Each motor boom of a drone hangs from the wing on two studs. The crew fits and removes the nuts on top of the wing in a field, often in gloves.

- Stud: M6, class 8.8, standing 8 mm above its seat.
- Under the nut lies a spring washer, 11.8 mm outside and 1.6 thick.
- Clamp force needed: 3.3 kN, so that a sideways landing cannot rock the boom.
- Spinning it on by hand should be quick; for the last turn a hardened steel bar from the tool pouch, 2.9 mm thick, is allowed.
- It sits in the airflow and the rain, so keep it low and free of sharp corners.
- 320 a year.

A clamp force of 3.3 kN on M6 takes about 0.2 × 3,300 × 0.006 = 4 N m. On a 16 mm knurl fingers would need 4,000 / 16 = 250 N on each side, which nobody manages. So the knurl only runs the nut down, and a 3 mm cross hole takes the bar, pushed at both ends, for the last turn.

The height follows from the stud. Above the washer 6.4 mm of it is left, slightly more than one diameter of thread. The cross hole starts 7.5 mm up, so the bar passes 1.1 mm above the stud's end, a full turn of its thread. With 1.5 mm of metal over the hole, the nut is 12 mm high.

A nut of 11 mm would leave the bar only 0.1 mm. That is too little: a stud set a tenth of a turn too high uses it up, and a bar that jams on the stud feels like a tight nut.

At 16 mm across it covers the washer fully. Chamfers of 0.8 mm take the edge off for gloves and airflow.

Stainless 303 does not rust on the wing and machines cleanly: turned, tapped and knurled from bar, then cross-drilled.

CAD program (build123d, mm):

```python
"""Boom nut."""

from build123d import *

BOOM_NUT, BOOM_NUT_HOLE, BOOM_NUT_CROSS = (16, 12), 3, 3
CUT = Mode.SUBTRACT


def polygon(points):
    return Face(Wire.make_polygon([(*p, 0) for p in points]))


def turned(profile):
    """A round piece from its half section, as (radius, z)."""
    with BuildPart() as piece:
        with BuildSketch(Plane.XZ):
            add(polygon(profile))
        revolve(axis=Axis.Z)
    return piece.part


(d, height), hole = BOOM_NUT, BOOM_NUT_HOLE
with BuildPart() as nut:
    add(turned([(3, 0), (d / 2 - 0.8, 0), (d / 2, 0.8), (d / 2, height - 0.8), (d / 2 - 0.8, height), (3, height)]))  # M6, knurled
    with Locations((0, 0, height - BOOM_NUT_CROSS)):
        Cylinder(hole / 2, d + 2, rotation=(90, 0, 0), mode=CUT)  # for a tommy bar, which tightens it to 4 N m

result = nut.part
```
